Buyers of a small walking robot mount their instruments on a plate above its electronics. Four equal posts hold that plate; this is one of them.

- Below: it stands on a flat sheet. An M3 stud rises 7 mm from the sheet and holds it.
- Above: it takes an M3 screw from the buyer's plate.
- Flexible leads arch to 44 mm above the sheet, measured to their centres. The plate may touch them lightly.
- Load: 5 N of instruments in all. Allow for the whole 5 N sideways at the top of one post.
- It must be tightened by hand with a common spanner.
- Dry rooms; 1,200 a year.

Hexagon bar brings its own spanner flats, so the post needs no milling. I use 6061-T6, 5.5 mm across flats, the size of an M3 nut. It is sawn to 45 mm, just above the leads' centres, then faced, drilled, tapped and anodised with the threads masked.

Both ends are alike, so it can't be fitted upside down. Each has 8 mm of M3 thread, which takes the 7 mm stud with 1 mm to spare. The drill runs on to 11 mm to give the tap room.

The corners are turned off at the ends to 5.3 mm, so that no sharp points dig into the sheet. That ring is the weakest section: 5 N × 45 mm bends it with 225 N mm, which gives about 19 MPa.

CAD program (CadQuery, mm):

```python
"""Deck post."""

import math

import cadquery as cq

POST_FLATS, POST_END_D, POST_H = 5.5, 5.3, 45
TAP_L = 8
DRILL_L = 11


def tapped_hole(z, way):
    """Blind M3 hole from height z, with its lead-in, core hole and drill point."""
    steps = [(0, 0), (1.75, 0), (1.5, 0.25), (1.5, TAP_L), (1.25, TAP_L), (1.25, DRILL_L), (0, DRILL_L + 0.75)]
    return (
        cq.Workplane("XZ")
        .polyline([(r, z + way * depth) for r, depth in steps])
        .close()
        .revolve(360, (0, 0), (0, 1))
    )


start = 0
end = POST_H

holes = [tapped_hole(start, 1), tapped_hole(end, -1)]
hexagon = (
    cq.Workplane("XY", origin=(0, 0, start))
    .polygon(6, POST_FLATS / math.cos(math.radians(30)))
    .extrude(end - start)
)
pillar = (
    cq.Workplane("XY", origin=(0, 0, start))
    .circle(POST_END_D / 2 + 1)
    .extrude(end - start)
    .edges("%CIRCLE")
    .chamfer(1)
    .intersect(hexagon)
)
for hole in holes:
    pillar = pillar.cut(hole)

result = pillar
```
